A knitted fingertip cap on a data glove needs something at its open end to keep it from creeping off the finger. The cap's edge lies 42 mm behind the fingertip, is 18.6 mm across inside and narrows by 0.22 mm for each millimetre toward the tip. The finger measures 17.5 mm at 38 mm behind the tip and 18.8 mm at 44 mm. It is worn for hours, so the grip must be light; it is washed between hires, and 2,400 are needed a year.

A light, even grip calls for a full ring, not a drawstring or a hard clip. I use soft knitted elastic 0.6 mm thick, so the lap inside the cap doesn't press a ridge into the finger.

The ring is 6 mm long. Four millimetres lie inside the cap, enough for a seam, and 2 mm show beyond its edge, where the elastic keeps the cap's cut rim off the skin.

Its inside follows the finger's taper but is about 0.4 mm smaller: 18.4 mm across where the finger is 18.8. That is a stretch of 2%.

Heat-setting the ring on a tapered last gives it that cone. A straight ring would grip hard at its rear edge and hang loose in front.

The part in CadQuery (millimetres):

```python
"""Cap grip band."""

import cadquery as cq

CAP_LENGTH = 44
CAP_STRAIGHT = 28
FINGER_CAP = (7.7, 9.5)
BAND_THICK, BAND_EDGE, BAND_SINK = 0.6, 2, 0.3  # the cuff's knitted elastic lies inside the cap, and shows beyond its edge
SEAM_LAP = 4

size = FINGER_CAP
flare = (size[1] - size[0]) / (CAP_LENGTH - CAP_STRAIGHT)

start = -CAP_LENGTH
end = BAND_EDGE + SEAM_LAP - CAP_LENGTH
r_start = size[0] - (start + CAP_STRAIGHT) * flare - BAND_SINK
r_end = size[0] - (end + CAP_STRAIGHT) * flare - BAND_SINK

band = (
    cq.Workplane("XY")
    .polyline([(start, r_start), (end, r_end), (end, r_end + BAND_THICK), (start, r_start + BAND_THICK)])
    .close()
    .revolve(360, (0, 0, 0), (1, 0, 0))
)

result = band
```
